Please design the leg for our floor-standing hand shear. Four carry the machine, two under each end, and we need 1,200 a year. Heights are from the floor, distances from the machine's centre plane, front to back. The leg stands on a foot plate whose top is at 6 mm, centred 280 mm out. It ends under a pad at 538 mm, centred 176.6 mm out. Both plates are 45 mm wide along the blades. The pad has a 12 mm hole over the middle of the tube, which vents it during welding. A cross brace meets its inner face at 145 mm. Nothing joins the two ends of the machine at leg height, so the legs alone resist sway along the blades.

Worst load is about 1,770 N down: 860 N from a quarter of 300 kg and 500 N on the table, plus 910 N when somebody pulls the lever with 400 N at 1,270 mm height. Workshops are damp and unheated.

The two plates lie 532 mm apart in height and 103.4 mm apart sideways, so the leg leans 11° and is 542 mm long on its axis. Both ends are sawn at that angle and parallel to each other, so one saw setting does both and the tube sits flat on each plate for welding.

I use 40 x 20 x 2 mm tube in S235, sawn, welded and painted. The 40 mm side lies along the blades. There the leg has only its own bending stiffness against sway, and it is about three times as stiff that way as the other. Front to back, the splay and the brace help. The 40 mm width also leaves 2.5 mm of plate on each side for the weld.

Strength is no problem: 1,770 N on about 214 mm² is 8 N/mm². The leg has no holes of its own.

The part in OpenSCAD (millimetres):

```openscad
// Leg, drawn upright: x runs along the blades, and z up the leg's axis from the middle of its foot end.
// In the machine that point is 280 mm out and 6 mm up, and the leg leans 11 degrees toward +y, where the centre plane is.

$fn = 96;

LEG_W = 40;
LEG_D = 20;
LEG_WALL = 2;
LEG_SPLAY = 11;
FOOT_T = 6;
PAD_T = 12;
SOLE_Z = 550;

LEG_RISE = SOLE_Z - PAD_T - FOOT_T;
LEG_L = LEG_RISE / cos(LEG_SPLAY);

module rounded_rectangle(w, h, r) {
    offset(r = r)
        square([w - 2 * r, h - 2 * r], center = true);
}

module box_tube(w, h, wall, length) {
    linear_extrude(height = length, center = true)
        difference() {
            rounded_rectangle(w, h, 2 * wall);
            rounded_rectangle(w - 2 * wall, h - 2 * wall, wall);
        }
}

// the room between the two parallel mitre planes
module mitre() {
    rise = LEG_D * tan(LEG_SPLAY);
    rotate([90, 0, 90])
        linear_extrude(height = 2 * LEG_W, center = true)
            polygon([
                [-LEG_D, -rise],
                [LEG_D, rise],
                [LEG_D, LEG_L + rise],
                [-LEG_D, LEG_L - rise]
            ]);
}

module leg() {
    intersection() {
        translate([0, 0, LEG_L / 2])
            box_tube(LEG_W, LEG_D, LEG_WALL, LEG_L + LEG_D);
        mitre();
    }
}

leg();
```
